Under a sewing table a toothed belt runs up from the motor. The space round its lower end, between the motor's bracket and an oil pan, must be closed to fingers. Sizes in mm from the motor shaft's axis, and from the bracket's face toward the pan.
- Bracket: upright steel plate, 5 thick, with M4 threads 70 to each side and 24 above the axis.
- Pulley: radius 25.8 over its flanges, reaching 32 from the bracket. Motor and pulley shift 5 up or down for belt tension.
- Motor screws: four M6 heads on the bracket's face, 10 wide and 6 high, 32 to each side and 32 above and below the axis. They shift with the motor.
- Pan: ends 33 from the bracket, 208 wide, its floor 55 above the axis and its sides 40 high.
- The belt leaves upward, past the pan's end.
- Screws are driven from the pan's side.
- Oil drips are possible.
- One per machine, 20 machines a year.

The guard is a shallow tub with an odd outline, wanted 20 times a year. Bent sheet would need several welded corners; printed in PA12 it comes out in one piece.

It is 36 mm deep, with 3 mm walls. The broad wall starts 33 mm from the bracket, 1 mm past the pulley, and laps 3 mm under the pan. Below, the tub is 100 mm wide, and its floor leaves 12 mm under the pulley and 1 mm under the lower motor screws' heads with the motor at its lowest. It widens to 216 mm at the pan and runs 38 mm up the pan's sides, 1 mm clear of them. Inside the pan's width the top is open for the belt.

Two 14 mm posts stand over the bracket's threads. They are bored 8.5 mm wide from the pan's side, down to 3 mm above the bracket, so short M4 screws hold the guard and their heads lie deep inside.

The part in build123d (millimetres):

```python
"""Belt guard. Shuts the motor belt in between the oil pan and the motor bracket.

The origin lies in the table top, with z up: the motor shaft's axis is at y = 0, z = -189, and the bracket's face at x = 1052, with the pan toward -x.
"""

from build123d import *

RIGHT = (1, 0, 0)
SIDES = (-1, 1)
CLEAR = {3: 3.4, 4: 4.5, 5: 5.5, 6: 6.6, 8: 9, 10: 11}
TABLE_T = 44
TUBE = 50
RAIL_Z = -TABLE_T - TUBE / 2
PAN_X = (-38, 1019)
PAN_HALF = 104
PAN_DEPTH = 40
COVER_WALL = 3
MOTOR_SHAFT = (0, -189)
MOTOR_X = 1057
MOTOR_BRACKET_T = 5
BELT_GUARD_SCREWS = [(s * 70, -165) for s in SIDES]


def outline(points, plane=Plane.XY, inset=0):
    """A sketch through corners (u, v) or (u, v, radius); inset moves the sides of a counter-clockwise one inward."""
    corners = [Vector(*p[:2]) for p in points]
    if inset:
        normals = [Vector(a.Y - b.Y, b.X - a.X).normalized() for a, b in zip(corners, corners[1:] + corners[:1])]
        corners = [c + (normals[k - 1] + normals[k]) * inset / (1 + normals[k - 1].dot(normals[k])) for k, c in enumerate(corners)]
    clockwise = sum(a.cross(b).Z for a, b in zip(corners, corners[1:] + corners[:1])) < 0
    with BuildSketch(plane) as sketch:
        Polygon(*(corners[::-1] if clockwise else corners), align=None)
        for corner, point in zip(corners, points):
            if len(point) > 2:
                fillet(sketch.vertices().sort_by_distance(corner)[0], point[2])
    return sketch.sketch


def panel(u0, u1, v0, v1, radius=0, plane=Plane.XY):
    return outline([(u, v, radius) if radius else (u, v) for u, v in ((u0, v0), (u1, v0), (u1, v1), (u0, v1))], plane)


def block(x0, x1, y0, y1, z0, z1, radius=0, mode=Mode.ADD):
    extrude(panel(x0, x1, y0, y1, radius, Plane.XY.offset(z0)), z1 - z0, mode=mode)


def boss(start, way, diameter, length, mode=Mode.ADD):
    with Locations(Plane(start, z_dir=way)):
        Cylinder(diameter / 2, length, align=(Align.CENTER, Align.CENTER, Align.MIN), mode=mode)


def drilled(start, way, diameter, depth, sink=0):
    """A hole; sink is the diameter of a 90 degree countersink at its mouth."""
    boss(start, way, diameter, depth, Mode.SUBTRACT)
    if sink:
        with Locations(Plane(start, z_dir=way)):
            Cone(sink / 2, diameter / 2, (sink - diameter) / 2, align=(Align.CENTER, Align.CENTER, Align.MIN), mode=Mode.SUBTRACT)


start, end, pan_floor = PAN_X[1] - COVER_WALL, MOTOR_X - MOTOR_BRACKET_T, RAIL_Z - TUBE / 2 - PAN_DEPTH
half = [(50, MOTOR_SHAFT[1] - 46, 8), (PAN_HALF + 4, pan_floor - 6, 8), (PAN_HALF + 4, pan_floor + PAN_DEPTH - 2)]
shape = half + [(-p[0], *p[1:]) for p in half[::-1]]
with BuildPart() as guard:
    extrude(outline(shape, Plane.YZ.offset(start)), end - start)
    extrude(outline(shape, Plane.YZ.offset(start + COVER_WALL), COVER_WALL), end - start, mode=Mode.SUBTRACT)
    block(start, end, -PAN_HALF - 1, PAN_HALF + 1, pan_floor - 1, 0, mode=Mode.SUBTRACT)
    for place in BELT_GUARD_SCREWS:
        boss((start, *place), RIGHT, 14, end - start)
        drilled((start, *place), RIGHT, CLEAR[4], end - start)
        drilled((start, *place), RIGHT, 8.5, end - start - COVER_WALL)

result = guard.part
```
